- A loose ring under a robot's column carries this block round, so that the column can turn more than once before it is stopped.
- Datum: the swing axis, and the ring's underside.
- Ring: S355, 25 mm thick, outer radius 236 mm, with a notch 70.4 mm wide from radius 220 mm outward. The block stays in it for good.
- Over the ring turns a skirt of radius 240 mm, its underside 26 mm above the datum.
- A lug on the column pushes one flank, between radii 228 and 281 mm (its edge is rounded from there to 286 mm) and from 40 to 74 mm up.
- The other flank meets a 40 mm buffer centred at radius 266 mm, 17 mm up. Both directions occur.
- Blow: 130 kN.
- Room: out to radius 300 mm, up to 80 mm high.
- 400 a year.

The blow enters at one height and leaves about 38 mm lower on the other side, so 130 kN also tries to tip the block with some 4.9 kN m. Welds in a thin ring should not carry that. I make the block solid, so that the force runs straight through it, and let its foot reach under the skirt, which holds it down.

The foot fills the notch: 70 mm long, from radius 220 to 290 mm, and 25 mm high like the ring. Above it a milled step sets the inner face back to radius 244 mm, 4 mm clear of the skirt. The block is 70 mm high and meets the lug over 37 × 30 mm, which gives 117 MPa.

S355 takes that pressure and welds well to the ring. The welds only keep the block in its notch. Both flanks are flat and parallel, so it works the same way in both directions.

CAD program (OpenSCAD, mm):

```openscad
// Stop dog.

$fn = 96;

DRAG_T = 25;
DOG_L = 70;
DOG_H = 70;
DOG_RADII = [220, 244, 290];  // its foot, its inner and its outer face

module block(x0, x1, h) {
    translate([x0, -DOG_L / 2, 0])
        cube([x1 - x0, DOG_L, h]);
}

union() {
    block(DOG_RADII[0], DOG_RADII[2], DRAG_T);
    block(DOG_RADII[1], DOG_RADII[2], DOG_H);
}
```
